- An acoustic modem looks upward from the back of a survey vehicle. This part tops a cage that keeps lines and hooks off it.
- Datum: the modem's axis. Its face is 160 mm across.
- Six posts, each 10 mm across, stand evenly spaced on a 73 mm radius. They end 75 mm above the modem's face, with M5 threads 11 mm deep.
- Keep the middle open for sound over at least 115 mm.
- Nothing may project on top that could catch a line.
- Expect knocks during recovery; there is no rated load. Seawater to 6,000 m, two a year.

A closed ring ties the six post tops together, so a knock on one is shared with the others. It is laser-cut from 8 mm stainless 316, which needs no tooling for two a year, and polished so that lines slide off.

The ring is 166 mm outside, just wider than the modem, and 130 mm inside, which leaves the middle open to sound. That makes it 18 mm wide, with metal on both sides of each 11.2 mm countersink.

Countersunk M5 screws lie flush in the top. The countersink is about 3 mm deep where it meets the 5.5 mm hole, so roughly 5 mm of plate remains under each head.

The part in build123d (millimetres):

```python
"""Guard ring."""

import math
from collections import namedtuple
from build123d import *

GUARD_R = 73
GUARD_T = 8
GUARD_POSTS = 6
UP = (Align.CENTER, Align.CENTER, Align.MIN)
Z = Vector(0, 0, 1)
Drilling = namedtuple("Drilling", "at along d depth tap tap_depth countersink ream pitch", defaults=(0, 0, 0, 0, 0))


def plain(at, along, d, depth, countersink=0):
    return Drilling(Vector(at), Vector(along).normalized(), d, depth, countersink=countersink)


def drill(holes):
    """Cuts these holes in the part being built; threads stand at their major diameter."""
    for kind in {h[2:] for h in holes}:
        d, depth, tap, tap_depth, sink, ream, _ = kind
        with Locations(*[Plane(h.at, z_dir=h.along).location for h in holes if h[2:] == kind]):
            Cylinder((ream or d) / 2, depth, align=UP, mode=Mode.SUBTRACT)
            if tap:
                Cylinder(tap / 2, tap_depth, align=UP, mode=Mode.SUBTRACT)
            if sink:
                Cone(sink / 2, 0, sink / 2, align=UP, mode=Mode.SUBTRACT)


def polar(r, degrees):
    return r * math.cos(math.radians(degrees)), r * math.sin(math.radians(degrees))


GUARD_POINTS = [polar(GUARD_R, 360 / GUARD_POSTS * k) for k in range(GUARD_POSTS)]
GUARD_HOLES = [plain((x, y, GUARD_T), -Z, 5.5, GUARD_T + 3, 11.2) for x, y in GUARD_POINTS]

with BuildPart() as ring:
    with BuildSketch():
        Circle(GUARD_R + 10)
        Circle(GUARD_R - 8, mode=Mode.SUBTRACT)
    extrude(amount=GUARD_T)
    drill(GUARD_HOLES)

result = ring.part
```
